- Floor of a door-mounted compressor cooler; 3,000 a year. It stands in outdoor air and rain gets in above it.
- Datum: x from the middle, y from the unit's inner face, z upwards; the underside is at z 20. A door edge passes 4 mm below.
- Side walls: inner faces at x ±222, joined by 4 mm fixings at y 60, 120, 180, z 30.5. Their returns fill the front and rear corners beyond x ±209.5.
- Front panel seals at y 2.4, M4 at x 0, ±180, z 30.5. Rear cover bears at y 199, M4 at x 0, z 30.5.
- Mounting strip underneath: M4 at x 0, ±200, y 26.
- Partition foot on top: 4 mm fixings at x 0, ±180, y 43.6.
- Compressor, 8.5 kg, on M6 studs at (-112, 63), (-47, 175.5), (-177, 175.5); 5 g jolts in transit.
- Two 12.7 mm hoses at x 0 and 160, y 128, in grommets for 18 mm holes.

The compressor sets the gauge. A 5 g jolt straight up or down puts 8.5 x 5 x 9.81 / 3 = 139 N on each stud, square to a flat floor. One from the front or rear is worse, because it tips the compressor: the centre of mass is about 108 mm above the feet, and the front stud stands 112.5 mm from the line of the other two, so that stud takes 8.5 x 5 x 9.81 x 108 / 112.5 = 400 N. A point load dishes a flat sheet for good at about 2 x pi x yield x thickness² / 4. With a yield of only 140 N/mm² that is 495 N for 1.5 mm and 220 N for 1.0 mm, so 1.0 mm is out. The sum leaves out the sideways push on the studs, so a packed unit must still take 5 g sideways without dishing the floor before the gauge is final. I use 1.5 mm galvanised sheet, 3.4 times as stiff in bending as 1.0 mm, punched, folded and powder coated against the wet.

All four edges turn up 17 mm. That stiffens the floor and gives faces for the side walls, panel and cover. The front and rear lips stop at x ±207, which leaves 2.5 mm to the walls' returns, and the open corners need no welding.

The panel, cover and strip screws get seven 5.4 mm holes for pressed-in M4 nuts, since nobody can hold a nut inside later. The studs press into 6 mm holes. The partition's three rivet holes are countersunk from below, so their heads don't stand into the 4 mm over the door's edge. Three 6 mm holes at y 179 let rain out.

The model, in OpenSCAD:

```openscad
// Base.

$fn = 96;

WIDTH = 446;
DEPTH = 200;
SHEET = 1.0;
HEAVY = 1.5;  // every bend has an inside radius of one thickness
RIVET_HOLE = 4.1;
M4_NUT_HOLE = 5.4;
FLANGE = 20;
SIDE = WIDTH / 2;
BOTTOM = FLANGE;
FRONT = 2.4;  // outer faces of the lips that carry the covers
REAR = DEPTH - SHEET;
LIP_END = 207;
BASE_RIM = 17;
BASE_RIVET_Y = [60, 120, 180];
BASE_HOLE_Z = BOTTOM + 10.5;
RAIN_HOLE = 6;
RAIN_HOLE_X = [0, 80, 160];
RAIN_HOLE_Y = 179;
BASE_SINK = [4.1, 7, 120];  // hole, mouth, angle
FLANGE_SCREW_Y = 26;
END_SCREWS = [-200, 0, 200];
WALL_Y = 99;
SLOPE_ANGLE = 11;
SLOPE_LENGTH = 335;
WALL_RIVET = 8.5;
FOOT_RIVET_X = [-180, 0, 180];
FOOT_Y = WALL_Y - SLOPE_LENGTH * sin(SLOPE_ANGLE);
HOSE_HOLE = 18;
DRAIN_X = 160;
OUTLET_Y = 128;
OVERFLOW_X = 0;
OUTLET_X = [DRAIN_X, OVERFLOW_X];
COMPRESSOR_AT = [-112, 138];
COMPRESSOR_TURN = 210;
MOUNT_CIRCLE = 150;
MOUNT_HOLE = 6;

inner = SIDE - SHEET;
bend = 2 * HEAVY;
rim = BOTTOM + BASE_RIM;
eps = 0.01;

function arc(centre, r, from, to, steps = 24) =
    [for (k = [0:steps]) let (a = from + (to - from) * k / steps) centre + r * [cos(a), sin(a)]];

// The section of a folded sheet: a floor with a lip at each end, a and b being the lips' outer faces.
module folded(a, b, t = HEAVY) {
    left = [a + 2 * t, BOTTOM + 2 * t];
    right = [b - 2 * t, BOTTOM + 2 * t];
    polygon(concat(
        [[a, rim]],
        arc(left, 2 * t, 180, 270),
        arc(right, 2 * t, 270, 360),
        [[b, rim], [b - t, rim]],
        arc(right, t, 360, 270),
        arc(left, t, 270, 180),
        [[a + t, rim]]
    ));
}

// A folded sheet of section (y, z) from x0 to x1.
module fold_x(a, b, x0, x1)
    translate([x0, 0, 0]) rotate([90, 0, 90]) linear_extrude(x1 - x0) folded(a, b);

// A folded sheet of section (x, z) from y0 to y1.
module fold_y(a, b, y0, y1)
    translate([0, y1, 0]) rotate([90, 0, 0]) linear_extrude(y1 - y0) folded(a, b);

module pierce(d, reach = 3)
    cylinder(d = d, h = 2 * reach, center = true);

// Opens downwards, its mouth at z = 0.
module countersink(d, mouth, angle) {
    slope = tan(angle / 2);
    pierce(d);
    translate([0, 0, -eps])
        cylinder(r1 = mouth / 2 + eps * slope, r2 = 0, h = mouth / 2 / slope + eps);
}

difference() {
    union() {
        fold_y(-inner, inner, FRONT + bend, REAR - bend);
        fold_x(FRONT, REAR, -LIP_END, LIP_END);
    }

    // side rivets
    for (x = [-inner, inner], y = BASE_RIVET_Y)
        translate([x, y, BASE_HOLE_Z]) rotate([0, 90, 0]) pierce(RIVET_HOLE);

    // foot rivets
    for (x = FOOT_RIVET_X)
        translate([x, FOOT_Y + WALL_RIVET, BOTTOM])
            countersink(BASE_SINK[0], BASE_SINK[1], BASE_SINK[2]);

    // clinch nuts: panel, cover and flange
    for (x = FOOT_RIVET_X)
        translate([x, FRONT, BASE_HOLE_Z]) rotate([90, 0, 0]) pierce(M4_NUT_HOLE);
    translate([0, REAR, BASE_HOLE_Z]) rotate([90, 0, 0]) pierce(M4_NUT_HOLE);
    for (x = END_SCREWS)
        translate([x, FLANGE_SCREW_Y, BOTTOM]) pierce(M4_NUT_HOLE);

    // compressor mounts
    translate([COMPRESSOR_AT[0], COMPRESSOR_AT[1], BOTTOM])
        for (a = [60, 180, 300])
            rotate([0, 0, COMPRESSOR_TURN + a])
                translate([MOUNT_CIRCLE / 2, 0, 0]) pierce(MOUNT_HOLE);

    // hose grommets
    for (x = OUTLET_X)
        translate([x, OUTLET_Y, BOTTOM]) pierce(HOSE_HOLE);

    // rain holes
    for (x = RAIN_HOLE_X)
        translate([x, RAIN_HOLE_Y, BOTTOM]) pierce(RAIN_HOLE);
}
```
